- Forms the side band of a hand-held radio remote, and closes its aerial end.
- Datum: underside, and the end with 15 mm corner radii; the far end has 5 mm ones. The plan is 150 × 41 mm.
- The back shell's edge is at height 4; its lip rises to 5.2, set in 1.35 mm from the outline.
- The key face covers the first 116 mm, its top at 13. Its edge is at 8.5, and a lip with the same inset reaches down to 7.3.
- The circuit board's top is at 5.8. At 138 mm on the centre line, a 2.2 mm tapping screw comes up through back and board; its tip ends at 10.6.
- The printed aerial beyond the face must not be screened.
- Falls from a bed; wiped with disinfectant.
- Two thousand a year, in a contrasting colour.

Band and end cap share a colour and meet at the same corners, so I mould them as one piece. ABS lets the radio signal through and takes knocks.

The band fills the height from 4 to 8.5 mm, and the two shells clamp it between their edges. Its 1.2 mm wall leaves 0.09 to 0.15 mm to their lips, which locate it all round. Draft on the outside is only 0.8°, so the band narrows by 0.06 mm a side over its height and barely steps at the joints.

Beyond 116 mm the walls rise to 13 mm, level with the face, under a 1.8 mm roof with a 2.6 mm outer edge radius. One post, 4.6 mm across with a 1.7 mm pilot hole, comes down from the roof onto the board and takes the screw. The pilot ends at 11.2 mm, 0.6 mm past the screw's tip, so the screw can't bottom and push on the roof. A 0.5 mm fillet strengthens the post's root.

The model, in build123d:

```python
"""Remote frame. The band round the side and the end cap over the aerial, in one."""

from math import asin, atan2, cos, degrees, hypot, pi, radians, sin, tan
from build123d import *

BOARD_T = 1.6
REMOTE_L, REMOTE_W, REMOTE_H, REMOTE_ROUND, REMOTE_CORNER, REMOTE_EDGE = 150, 41, 13, 15, 5, 2.6
BAND_LOW, BAND_TOP, SEAM_X = 4, 8.5, 116
REMOTE_DRAFT = 1.5
BAND_DRAFT = 0.8
REMOTE_SKIN = 1.8
BAND_WALL = 1.2
REMOTE_SCREWS = (12, 56, 138)
REMOTE_BOARD_Z = 4.2
POST_D = 4.6
PILOT_D = 1.7
ROOT_R = 0.5
UP = (Align.CENTER, Align.CENTER, Align.MIN)


def polar(radius, angle, centre=(0, 0)):
    return (centre[0] + radius * cos(radians(angle)), centre[1] + radius * sin(radians(angle)))


def turns(corners, closed):
    """Corners (u, v, radius) as the circles that round them: centre and radius, negative for a right turn."""
    found = []
    for k, (u, v, *radius) in enumerate(corners):
        if not radius or not closed and k in (0, len(corners) - 1):
            found.append((u, v, 0))
            continue
        before, after = corners[k - 1], corners[(k + 1) % len(corners)]
        way = atan2(v - before[1], u - before[0])
        turn = (atan2(after[1] - v, after[0] - u) - way + pi) % (2 * pi) - pi
        r = radius[0] if turn > 0 else -radius[0]
        found.append((*polar(r / cos(turn / 2), degrees(way + turn / 2) + 90, (u, v)), r))
    return found


def trace(circles, closed, aside=0):
    """The lines and arcs that run round these circles like a belt, set aside to the left."""
    pairs = list(zip(circles, circles[1:] + circles[:closed]))
    ways = [degrees(atan2(b[1] - a[1], b[0] - a[0]) - asin((b[2] - a[2]) / hypot(b[0] - a[0], b[1] - a[1]))) for a, b in pairs]
    edges = []
    for k, (a, b) in enumerate(pairs):
        edges.append(Edge.make_line(polar(a[2] - aside, ways[k] - 90, a), polar(b[2] - aside, ways[k] - 90, b)))
        if b[2]:
            sweep = (ways[(k + 1) % len(ways)] - ways[k]) % (360 if b[2] > 0 else -360)
            edges.append(Edge.make_three_point_arc(*[polar(b[2] - aside, ways[k] - 90 + f * sweep, b) for f in (0, 0.5, 1)]))
    return edges


def hull(*circles):
    return Face(Wire(trace(list(circles), True)))


def outline(*corners):
    return hull(*turns(corners, True))


def remote_plan(inset):
    side, round_r, corner_r = REMOTE_W / 2 - inset, REMOTE_ROUND - inset, REMOTE_CORNER - inset
    return outline((inset, -side, round_r), (REMOTE_L - inset, -side, corner_r), (REMOTE_L - inset, side, corner_r), (inset, side, round_r))


def remote_block(inset, rim, end, edge=0, draft=REMOTE_DRAFT):
    """The remote's plan, so far inside, drafted from the height rim to the height end, where its edge is rounded."""
    with BuildPart() as block:
        with BuildSketch(Plane.XY.offset(rim)):
            add(remote_plan(inset))
        extrude(amount=abs(end - rim), dir=(0, 0, 1 if end > rim else -1), taper=draft)
        if edge:
            fillet(block.edges().group_by(Axis.Z)[-1 if end > rim else 0], edge)
    return block.part


def seam(way):
    """What is cut from the white face (way 1) or from the black end (way -1), where the two meet."""
    with BuildPart() as cut:
        with BuildSketch(Plane.XZ):
            low = BAND_TOP if way < 0 else 0
            lean = lambda z: SEAM_X - way * (z - BAND_TOP) * tan(radians(REMOTE_DRAFT))
            add(outline((lean(low), low), (SEAM_X + way * REMOTE_L, low), (SEAM_X + way * REMOTE_L, 2 * REMOTE_H), (lean(2 * REMOTE_H), 2 * REMOTE_H)))
        extrude(amount=REMOTE_W, both=True)
    return cut.part


def screw_posts(places):
    """Posts that come down from the top onto the board and take the screws."""
    low = REMOTE_BOARD_Z + BOARD_T
    with BuildPart() as posts:
        with Locations(*[(x, 0, low) for x in places]):
            Cone(POST_D / 2, POST_D / 2 + 0.12, REMOTE_H - REMOTE_SKIN - low, align=UP)
            Cylinder(PILOT_D / 2, REMOTE_H - REMOTE_SKIN - low, align=UP, mode=Mode.SUBTRACT)
    return posts.part


def post_roots(part, height):
    """The edges where posts and bosses stand on a shell's inner face."""
    return [e for e in part.edges().filter_by(GeomType.CIRCLE) if e.is_closed and abs(e.arc_center.Z - height) < 0.01 and e.radius > POST_D / 2]


def frame_room():
    return remote_block(BAND_WALL, BAND_LOW, REMOTE_H - REMOTE_SKIN, 1, draft=BAND_DRAFT)


with BuildPart() as frame:
    add(remote_block(0, BAND_LOW, REMOTE_H, REMOTE_EDGE, draft=BAND_DRAFT))
    add(frame_room(), mode=Mode.SUBTRACT)
    add(seam(-1), mode=Mode.SUBTRACT)
    add(screw_posts(REMOTE_SCREWS[2:]))
    fillet(post_roots(frame, REMOTE_H - REMOTE_SKIN), ROOT_R)

result = frame.part
```
